Turning a pipette's dial should click once for each microlitre, and the setting must then stay put. This part makes the click.

- Datum: the counter's axis and the underside of a fixed plate above it. Angles count anticlockwise from the click point, seen from above.
- A click wheel turns under the plate, from 0.3 to 4.7 mm below it. It has ten grooves of 1.2 mm radius, with floors 6.0 mm and crests 6.3 mm from the axis.
- Press on it with 2 to 4 N. Going from one end of the range to the other takes 250 clicks.
- The plate is 2.5 mm thick and has two 1.6 mm holes, 8.6 mm from the axis, at 99° and 129°. On its top, round the axis, stands a hub 14.6 mm across.
- A drum 15 mm across turns 4.7 mm below the plate.
- The handle's bore has a radius of 11.1 mm. From 70° to 110° a wall stands 9.7 mm from the axis.
- 20,000 a year, indoors and dry.

The part is a spring, a follower and its own fastening, so it is one moulding: a strip of spring steel with smooth acetal round its ends. The wheel is acetal too, a pair that can wear when dry, so its life is to be tested.

A single straight leg would be about 3.5 times as stiff, so the arm is an L round the wheel, and both legs bend. They are 7.55 mm long. In acetal, 1.5 mm thick and reaching 0.4 mm past a groove's floor, they would have a rate of 6.0 N/mm and press with 2.4 N in a groove and 4.2 N on a crest, 0.2 N too much. Acetal that stays bent also relaxes: within a year the 2.4 N would fall to about half, well short of 2 N.

So the arm is a strip of hard-rolled stainless spring steel, 0.3 mm thick and 3.8 mm high. The acetal root and nose are moulded round its ends, which are pierced so that they can't pull out. The nose's back is 3 mm wide, to hold the strip. The rate is about 190,000 × 0.00855 / (1.16 × 7.55³) = 3.3 N/mm; the 1.16 allows for the rounded corner, and would be 1.33 for a square one. The nose is moulded to reach 0.8 mm past a groove's floor, so it presses with 2.6 N in a groove and 3.6 N on a crest. A nose 0.1 mm out of place changes these by only 0.3 N, so they stay within 2 to 4 N. Bending stress is about 3.6 × 7.55 / 0.057 = 480 MPa, which such strip bears.

The L's corner is rounded to a 2.8 mm radius at its middle. Hard-rolled strip would crack at a square one, which would also reach 10.9 mm from the axis, only 0.2 mm short of the bore.

The arm lies 0.5 mm below the plate, so it doesn't rub. Two 1.5 mm studs go through the plate and are melted over into heads. With two, the root can't turn. The nose is held back 1.1 mm while the wheel slides in.

The part in OpenSCAD (millimetres):

```openscad
// Detent. Heat-staked under the fixed plate, whose underside is Z = 0; both legs of its L-shaped arm bend to press a nose into the click wheel.
// The arm is a strip of spring steel; the root, nose and studs are acetal, moulded round its ends.
// The click point lies on +Y, so angles here are 90° more than those in the brief.

$fn = 96;
eps = 0.01;

frame_t = 2.5;

click_r = 6.3;
click_depth = 0.3;
click_nose = 1;
detent_preload = 0.8;
nose_w = 3;

detent_r = 6.8;
detent_t = 0.3;
middle = 7.55;  // from the wheel's axis to the middle of either leg
detent_bend = 2.8;
detent_h = 4.3;
detent_gap = 0.5;
root_w = 2.7;
root_arc = 48;
// How far the strip runs into the root, and past the nose's middle; a hole lies 1 mm from each end
root_grip = 4;
nose_grip = 1;
strip_hole = 1;

stud_r = 8.6;
stud_angles = [189, 219];
stud_d = 1.5;
stud_head_d = 2.3;
stud_head_h = 0.6;

staked = true;

nose = click_r - click_depth + click_nose - detent_preload;

function arc(centre, r, from, to) =
    let (steps = ceil($fn * abs(to - from) / 360))
    [for (i = [0 : steps])
        let (a = from + (to - from) * i / steps)
        centre + r * [cos(a), sin(a)]];

module root() {
    polygon(concat(
        arc([0, 0], detent_r + root_w, 180, 180 + root_arc),
        arc([0, 0], detent_r, 180 + root_arc, 180)
    ));
}

module strip() {
    bend_centre = [detent_bend - middle, middle - detent_bend];
    strip_h = detent_h - detent_gap;

    difference() {
        // L-shaped strip, its ends sunk into the root and the nose
        linear_extrude(strip_h)
            polygon(concat(
                [[-middle - detent_t / 2, -root_grip]],
                arc(bend_centre, detent_bend + detent_t / 2, 180, 90),
                [[nose_grip, middle + detent_t / 2], [nose_grip, middle - detent_t / 2]],
                arc(bend_centre, detent_bend - detent_t / 2, 90, 180),
                [[-middle + detent_t / 2, -root_grip]]
            ));

        // Holes, which the acetal fills
        translate([-middle, 1 - root_grip, strip_h / 2])
            rotate([0, 90, 0])
                cylinder(d = strip_hole, h = 2 * detent_t, center = true);
        translate([nose_grip - 1, middle, strip_h / 2])
            rotate([90, 0, 0])
                cylinder(d = strip_hole, h = 2 * detent_t, center = true);
    }
}

// Nose, with a back wide enough to hold the strip's end
module follower() {
    hull() {
        translate([0, nose])
            circle(click_nose);
        for (side = [-1, 1])
            translate([side * (nose_w / 2 - click_nose), middle])
                circle(click_nose);
    }
}

module stud() {
    shank_h = staked ? frame_t + eps : frame_t + stud_head_h * pow(stud_head_d / stud_d, 2);
    translate([0, 0, -eps])
        cylinder(d = stud_d, h = shank_h + eps);
    if (staked)
        translate([0, 0, frame_t])
            cylinder(d = stud_head_d, h = stud_head_h);
}

module detent() {
    translate([0, 0, -detent_h]) {
        linear_extrude(detent_h)
            root();
        linear_extrude(detent_h - detent_gap)
            follower();
        strip();
    }
    for (angle = stud_angles)
        rotate([0, 0, angle])
            translate([stud_r, 0, 0])
                stud();
}

detent();
```
